Design the rear lifting point of a 13 t snow-sweeper trailer, which a crane lifts by two points at its neck and two of these. They stand on the flat top of the main beam, a 450 mm square steel box with 12 mm walls, 150 mm to either side of its centreline. Each carries up to 55 kN, from a sling that may lean 30° along the beam and hooks on by a shackle with a 38 mm pin; outdoors all winter, 80 a year.

The sling leans along the beam, so a flat plate standing in that direction takes the pull in its own plane. I cut it by laser from 20 mm S355 and weld it to the beam.

The hole is 50 mm, which lets a 38 mm shackle pin in easily even with paint and ice. It sits 70 mm above the beam. A 55 mm radius round it leaves 30 mm of steel, so 55 kN gives 55,000/(2 x 30 x 20) = 46 MPa beside the hole. That leaves ample reserve for a jerk of the crane.

From the eye the sides spread to a foot 300 mm long. The beam's wall is only 12 mm thick, and the long foot shares the load over more of it than the 110 mm eye would.

CAD program (OpenSCAD, mm):

```openscad
// Lifting eye.

$fn = 96;

length = 300;
thickness = 20;
eye_height = 70;
eye_radius = 55;
hole_d = 50;

rotate([90, 0, 0])
    linear_extrude(height = thickness, center = true)
        difference() {
            hull() {
                polygon([[-length / 2, 0], [length / 2, 0], [0, eye_height]]);
                translate([0, eye_height]) circle(r = eye_radius);
            }
            translate([0, eye_height]) circle(d = hole_d);
        }
```
